This part holds the rear of a 30.7 kg busbar cutter to a bench. Heights are from the bench, x from the centreline, depths backward from the frame's flat rear face.

- The frame's lower edge is at height 10. Two M14 bolts come through it at x ±102.5, height 29, with 28 mm washers and nuts; their ends reach depth 27.4.
- Two M12 bolts with 24 mm washers go into the bench. They must clear the M14 bolts.
- Bent waste strips are drawn out to the rear through an arch in the frame. It is 155 mm wide, upright to height 18, then slopes in at 22° to a round crown at 41. Keep this way open down to the bench.
- Hard pumping with the lever swung to the front pulls the foot up with an estimated 950 N.
- Used in workshops and site huts, carried in vans.
- Quantity: 600 a year.

Waste has to slide out at bench level, so the arch is cut through the upright and on through the sole. That leaves two soles, each 42.5 mm wide, joined by the upright, which keeps 13 mm of steel over the crown. The foot is still one piece to fit.

It is 5 mm S235, laser-cut with its holes, bent once and zinc-plated against damp. The inside bend radius is 5 mm, one thickness. The outside radius of 10 mm ends where the frame begins, so the upright lies flat against it.

The bench holes are 14 mm, at x ±94 and depth 42. An M12 washer there starts at depth 30, 2.6 mm behind the ends of the M14 bolts.

Each bench bolt takes 475 N. At the upright this bends the sole by 475 N × 37 mm / 177 mm³ = 99 MPa, which plain S235 carries.

The part in build123d (millimetres):

```python
"""Rear foot."""

from math import radians, tan
from build123d import *

WINDOW_W = 155
BOLT_X = 102.5
FOOT_BOLT_Z = 29
FOOT_HOLE = 15
SHEET_T, BEND_R = 5, 5
FOOT_X = 120
BENCH_HOLE = 14
FOOT_UPRIGHT = [(FOOT_X, 44, 5), (72.5, 54, 20)]
REAR_SOLE, REAR_BENCH_X, REAR_BENCH_Y = [(FOOT_X, 26, 10), (108, 57, 12)], 94, 42  # its bench bolts stand clear of the nuts
EXIT_Z, EXIT_R = 18, 110  # the arch in the frame and in this foot, through which the bent waste strip comes out
RAKE = 22


def symmetric(half):
    return half + [(-x, *rest) for x, *rest in reversed(half) if x]


def outline(corners):
    """A polygon, rounded at the corners that give a radius."""
    with BuildSketch() as sketch:
        with BuildLine():
            Polyline([corner[:2] for corner in corners], close=True)
        make_face()
        for x, y, radius in (corner for corner in corners if len(corner) == 3):
            fillet(sketch.vertices().sort_by_distance((x, y, 0))[0], radius)
    face = sketch.face()
    return face if face.normal_at().Z > 0 else -face


EXIT_HALF = [(WINDOW_W / 2, 0), (WINDOW_W / 2, EXIT_Z, 5), (0, EXIT_Z + WINDOW_W / 2 * tan(radians(RAKE)), EXIT_R)]


def angle(half_width, upright, flat):
    """A bent angle with its heel on the X axis, trimmed to the outlines of its legs along Z and Y."""
    far = 100
    with BuildPart() as part:
        with BuildSketch(Plane.YZ):
            add(outline([(0, 0, BEND_R + SHEET_T), (far, 0), (far, SHEET_T), (SHEET_T, SHEET_T, BEND_R), (SHEET_T, far), (0, far)]))
        extrude(amount=half_width, both=True)
        for plane, leg in ((Plane.XZ, upright), (Plane.XY, flat)):
            with BuildSketch(plane):
                add(outline(symmetric([(half_width, 0), *leg])))
            extrude(amount=far, both=True, mode=Mode.INTERSECT)
    return part.part


with BuildPart() as part:
    add(angle(FOOT_X, FOOT_UPRIGHT, REAR_SOLE))
    with BuildSketch(Plane.XZ):
        add(outline(symmetric(EXIT_HALF)))
        with Locations((-BOLT_X, FOOT_BOLT_Z), (BOLT_X, FOOT_BOLT_Z)):
            Circle(FOOT_HOLE / 2)
    extrude(amount=-FOOT_X, mode=Mode.SUBTRACT)
    with Locations((-REAR_BENCH_X, REAR_BENCH_Y), (REAR_BENCH_X, REAR_BENCH_Y)):
        Hole(BENCH_HOLE / 2)

result = part.part
```
